- Closes a mixer from below and carries its mains parts; must be earthed. IP 30: no opening over 2.5 mm, but the electronics need some air.
- Datum: well axis, bench level; y to the rear.
- Lies under a base at z = 15, with M4 threads at (±66, -165) and (±66, 86). Skirt inside: x = ±107.5, and bows of radius 280 about (0, 71) and (0, -85). At the rear it steps in round a recess for the mains plug, with inner faces at x = 27, x = 85 and y = 165.
- Passing through: feet 15 across at (±87.5, -110) and (±87.5, 86); spout 12.2 at (0, 56); 3.9 mm case screws at (±66, ±64), (±66, -193) and (±95, 170).
- Snap-in inlet for a 1.5 panel: opening 32 x 27.5, centre (56, 164, 34), facing rearward.
- Snap-in switch: 22 x 19.2, centre (106.5, 105, 42), facing right.
- Power supply, M3 at (-34 ± 40, 142 ± 20). Drive board at (±45, -134 ± 18). Earth stud at (88, 145).
- 2,000 a year.

Steel can be earthed and makes floor and mounting panels in one piece. At this volume, laser cutting and two bends need no press tool. The sheet is 1.5 mm galvanised steel, the thickness that the snap-in inlet asks for.

The floor follows the skirt with a gap of 0.4 mm. Two flanges stand up from it: one 55 mm wide for the inlet, reaching z = 51.5, and one 36 mm wide for the switch, reaching z = 57. The inside bend radius is 1.5 mm, with 2 mm reliefs beside each bend so that the sheet does not tear. The inlet's opening starts 3.7 mm above its bend and stays undistorted.

Feet pass through 18 mm holes and stand on the base itself, so on the bench the thin sheet carries little but the electrics. The spout has a 14 mm hole. Holes of 4.2 and 4 mm take pressed-in stand-offs and the earth stud. Near the drive board, 51 holes of 2.2 mm let air through and stay under the 2.5 mm limit.

The model, in FreeCAD:

```python
"""Bottom cover."""

import math

import FreeCAD as App
import Part
from FreeCAD import Vector

FAR = 600


def grid(xs, ys):
    return [(x, y) for y in ys for x in xs]


WALL = 3
SIDE_X = 109.5
SIDE_WALL = 2
BOW_R, NOSE_Y = 283, -212
TAIL_Y = 198  # rear bow
DRAIN_AT = (0, 56)
DRAIN_D = 12
CASE_SCREWS = grid((-66, 66), (-64, 64))
RIM_SCREWS = [(-(BOW_R - 10.5) * math.sin(math.radians(a)), y + (BOW_R - 10.5) * math.cos(math.radians(a))) for y, angles in ((NOSE_Y + BOW_R, (166, 194)), (TAIL_Y - BOW_R, (-20.5, 20.5))) for a in angles]
BAY_X, BAY_Y, BAY_W = 56, 168, 52  # recess for the mains plug
DRIVE_AT = (0, -134, 21.5)
DRIVE_SCREWS = grid((-45, 45), (-18, 18))
FOOT_H, FEET = 15, grid((-87.5, 87.5), (-110, 86))
COVER_T, COVER_GAP, BEND_R, RELIEF, COVER_SCREWS = 1.5, 0.4, 1.5, 2, grid((-66, 66), (-165, 86))
COVER_Z = FOOT_H - COVER_T
INLET_AT, INLET_CUT, INLET_FLANGE = (BAY_X, BAY_Y - 4, 34), (32, 27.5), (BAY_W + 3, 51.5)
SWITCH_AT, SWITCH_CUT, SWITCH_FLANGE = (106.5, 105, 42), (22, 19.2), (36, 57)
SUPPLY_AT = (-34, 142)
SUPPLY_SCREWS = grid((-40, 40), (-20, 20))
EARTH_AT = (88, 145)
GRILLE, GRILLE_D = grid(range(-48, 49, 6), range(-176, -163, 6)), 2.2  # lets out the boards' heat
FLANGES = [
    (App.Placement(Vector(*INLET_AT[:2], 0), App.Rotation()), *INLET_FLANGE, INLET_CUT, INLET_AT[2]),
    (App.Placement(Vector(*SWITCH_AT[:2], 0), App.Rotation(Vector(0, 0, 1), -90)), *SWITCH_FLANGE, SWITCH_CUT, SWITCH_AT[2]),
]


def cover_floor():
    """The cover's flat part, up to where its two bends begin."""
    inset, root = WALL + COVER_GAP, BEND_R + COVER_T
    half = SIDE_X - SIDE_WALL - COVER_GAP
    floor = Part.makeBox(2 * half, FAR, COVER_T, Vector(-half, -FAR / 2, COVER_Z))
    for y in (NOSE_Y + BOW_R, TAIL_Y - BOW_R):
        floor = floor.common(Part.makeCylinder(BOW_R - inset, COVER_T, Vector(0, y, COVER_Z)))
    floor = floor.makeFillet(2, [e for e in floor.Edges if e.BoundBox.ZLength > COVER_T / 2])
    cuts = []
    for place, width, *_ in FLANGES:
        notch = [Part.makeBox(width, 60, COVER_T, Vector(-width / 2, -root, COVER_Z))]
        for x in (-width / 2 - RELIEF, width / 2):
            notch.append(Part.makeBox(RELIEF, 60, COVER_T, Vector(x, -root - RELIEF, COVER_Z)))
        cuts += [box.transformed(place.toMatrix()) for box in notch]
    supply = [(SUPPLY_AT[0] + x, SUPPLY_AT[1] + y) for x, y in SUPPLY_SCREWS]
    standoffs = [(DRIVE_AT[0] + x, DRIVE_AT[1] + y) for x, y in DRIVE_SCREWS]
    for places, d in ((FEET, 18), ([DRAIN_AT], DRAIN_D + 2), (COVER_SCREWS + CASE_SCREWS + RIM_SCREWS, 4.5), (supply, 3.4), (standoffs, 4.2), ([EARTH_AT], 4), (GRILLE, GRILLE_D)):
        for x, y in places:
            cuts.append(Part.makeCylinder(d / 2, COVER_T, Vector(x, y, COVER_Z)))
    return floor.cut(cuts)


root = BEND_R + COVER_T
bend_z = COVER_Z + root
cover = cover_floor()
for place, width, top, cut, z in FLANGES:
    x = -width / 2
    outer, inner = root * math.sqrt(0.5), BEND_R * math.sqrt(0.5)
    profile = Part.Wire([
        Part.Arc(Vector(x, -root, COVER_Z), Vector(x, -root + outer, bend_z - outer), Vector(x, 0, bend_z)).toShape(),
        Part.LineSegment(Vector(x, 0, bend_z), Vector(x, 0, top)).toShape(),
        Part.LineSegment(Vector(x, 0, top), Vector(x, -COVER_T, top)).toShape(),
        Part.LineSegment(Vector(x, -COVER_T, top), Vector(x, -COVER_T, bend_z)).toShape(),
        Part.Arc(Vector(x, -COVER_T, bend_z), Vector(x, -root + inner, bend_z - inner), Vector(x, -root, COVER_Z + COVER_T)).toShape(),
        Part.LineSegment(Vector(x, -root, COVER_Z + COVER_T), Vector(x, -root, COVER_Z)).toShape(),
    ])
    flange = Part.Face(profile).extrude(Vector(width, 0, 0))
    flange = flange.cut(Part.makeBox(cut[0], root * 2, cut[1], Vector(-cut[0] / 2, -root, z - cut[1] / 2)))
    cover = cover.fuse(flange.transformed(place.toMatrix()))

result = cover.removeSplitter()
Part.show(result)
```
